The mast of our lifting machine splits for transport, and this is the right-hand rail of its removable top. Take the seam as datum.

Below it, the rail meets a 50 x 25 x 2 mm stainless tube, and carriage rollers cross the joint on the front, rear and inner faces. A spigot reaches up inside and is held by an M8 screw from the front, at 84 mm. At the top a cross bar of the same outside size, 50 mm high, joins it at a right angle; the finished corner is 1,055 mm up. A side roller can press outward with 1,200 N anywhere up to 625 mm; the mast's nearest stay is 145 mm below the seam. At the same time another side roller, 311 mm higher, presses the left rail outward about as hard. The end-of-travel buffer goes on the rear face with two 2.9 mm tapping screws, at 813 and 829 mm, 30 mm from the inner edge. A stop block welded to the rear face right above it, from 836 to 856 mm, takes its thrust. Dusty, damp sites. We build 300 machines a year, with one of these in each.

The rollers must pass the seam without a step, so this rail takes the same 50 x 25 x 2 mm 304 tube as the one below, cut from the same length where they meet. It stays unpainted, because the rollers would wear a coating off.

The side load is worst midway between the stay and the top corner. Taken as a beam held at those two points, 1,200 N x 1,175 / 4 is about 350 N m, and on about 3,440 mm³ that gives 102 MPa. 304 yields at about 205. Nothing outside the mast holds the corner: the cross bar ties it to the left rail, which is pressed the other way.

The lower end is sawn square for the seam. The upper end is mitred at 45 degrees, which closes the corner with the cross bar and gives it a weld all round. The centre line is 1,030 mm long. One 9 mm hole in the front wall takes the spigot's screw, and two 2.3 mm pilots in the rear wall take the buffer. The holes are drilled in a jig, and the rail is polished after welding.

The model, in CadQuery:

```python
"""Upper right rail.

It lies along X, with the seam at X = 0 and the origin in the middle of the section; Y points to its outer edge and Z to its rear face.
"""

import cadquery as cq

SIDES = (-1, 1)
CLEAR = {8: 9}
PILOT = {2.9: 2.3}  # for tapping screws

w, h, wall, r = 50, 25, 2, 3  # the mast's tube, thicker for the side rollers' load
FRAME_W = 345
RAIL_C = (FRAME_W - w) / 2
MAST_SEAM, MAST_TOP = 1135, 2190
LIFT_ENDS = (325, 1925)  # height of the beam's middle
MAST_SPLICE_SCREWS = 84  # from the seam
STRIKER_H = 32
BUFFER_L, BUFFER_HOLES, BUFFER_X = 30, (8, 3), 149.5

length = MAST_TOP - w / 2 - MAST_SEAM
buffer_x = LIFT_ENDS[1] + (STRIKER_H + BUFFER_L) / 2 - MAST_SEAM
buffer_screws = [(buffer_x + s * BUFFER_HOLES[0], BUFFER_X + BUFFER_HOLES[1] - RAIL_C) for s in SIDES]

# tube
bore = (
    cq.Workplane("YZ", origin=(-w, 0, 0))
    .rect(w - 2 * wall, h - 2 * wall)
    .extrude(length + 3 * w)
    .edges("|X")
    .fillet(r - wall)
)
rail = cq.Workplane("YZ").rect(w, h).extrude(length + w).edges("|X").fillet(r).cut(bore)

# 45 degree mitre at the top end
mitre = (
    cq.Workplane("XY")
    .polyline([(length - w, -w), (length + 2 * w, -w), (length + 2 * w, 2 * w)])
    .close()
    .extrude(h, both=True)
)
rail = rail.cut(mitre)

# splice screw hole, through the front wall only
splice_hole = (
    cq.Workplane("XY", origin=(0, 0, -h / 2))
    .center(MAST_SPLICE_SCREWS, 0)
    .circle(CLEAR[8] / 2)
    .extrude(7)
)

# buffer screw pilots, through the rear wall only
buffer_pilots = (
    cq.Workplane("XY", origin=(0, 0, h / 2))
    .pushPoints(buffer_screws)
    .circle(PILOT[2.9] / 2)
    .extrude(-4)
)

result = rail.cut(splice_hole).cut(buffer_pilots)
```
